To find the zero of a robot's last axis, a sprung feeler pin, 4 mm thick with a 90 degree tip, drops into a mark that turns with the tool flange. The flange is 35 mm thick and 250 across, with a flat milled on its rim 122 mm from the axis. Two M6 threads, 12 deep, lie in that flat, 24 apart round the rim and 16 from the flange's back face. The feeler points at that back face's side, parallel to the axis at a radius of 133 mm, straight over the middle between the threads; the marked face should lie 1 mm in front of the flange's back face. The only load is the feeler's spring. The site is damp and dusty, and 400 marks are made yearly.

The feeler runs 8 mm outside the flange's rim, so the mark needs a small block of its own. A piece of C45 bar, 30 x 40 x 16 mm, is sawn, drilled and notched. It needs no forming tool.

The 30 mm length puts the marked face 15 from the screws' line and 1 from the flange's back face, and keeps the other end within the flange's thickness. The 40 mm width fits on the flat, which is 54 wide.

The notch is a 90 degree vee, 2.5 deep, to match the feeler's tip. It lies 11 above the flat and runs radially, so a small error in radius doesn't shift the zero. An error sideways does: the 6.6 mm screw holes leave 0.3 mm of play each way, and the block can also sit askew on them. Together that puts the notch, 15 from the screws' line, up to 0.48 mm off, or 0.21 degrees at the feeler. So the axis's zero is recorded against the mark once the screws are tight, and anew whenever the block has been off. Two M6 x 20 screws sit in counterbores 6 deep, with 10 mm of steel under their heads and 10 in the thread. Powder coating keeps off rust. The notched end, the underside and the counterbores' floors are masked from it and lightly oiled, as a coat there would wear under the feeler and creep under the screws. The notched end stays open to damp and dust, so it is wiped and oiled again at each service and before the feeler is used.

The model, in CadQuery:

```python
"""Notch block, for A6, the robot's last axis.

The origin lies on the flange's flat, midway between its two threads. z points outward from the flange's axis,
and x runs along that axis, away from the flange's back face; the notch is in the end at x = -15.
"""

import cadquery as cq

CLEAR = {6: 6.6}
NOTCH_DEPTH = 2.5
A6_GAUGE = 133
BLOCK_FLAT, BLOCK_HEIGHT = 122, 16  # the block on the flange's rim that carries the notch of A6
BLOCK_LENGTH, BLOCK_WIDTH = 30, 40
NOTCH_LENGTH = 10


def notch_tool(length):
    """The room that a 90 degree cutter sweeps."""
    start = cq.Workplane("XY", origin=(-BLOCK_LENGTH / 2, 0, A6_GAUGE - BLOCK_FLAT - length / 2))
    tip, rim = (NOTCH_DEPTH, 0), (-0.5, NOTCH_DEPTH + 0.5)
    vee = start.polyline([tip, rim, (-0.5, -NOTCH_DEPTH - 0.5)]).close().extrude(length)
    run_out = start.polyline([tip, rim, (-0.5, 0)]).close().revolve(180, (0, 0, 0), (-1, 0, 0))
    return vee.union(run_out)


result = (
    cq.Workplane("XY")
    .box(BLOCK_LENGTH, BLOCK_WIDTH, BLOCK_HEIGHT, centered=(True, True, False))
    .faces(">Z")
    .workplane(origin=(0, 0, BLOCK_HEIGHT))
    .pushPoints([(0, -12), (0, 12)])
    .cboreHole(CLEAR[6], 11, BLOCK_HEIGHT - 10)
    .cut(notch_tool(NOTCH_LENGTH))
)
```
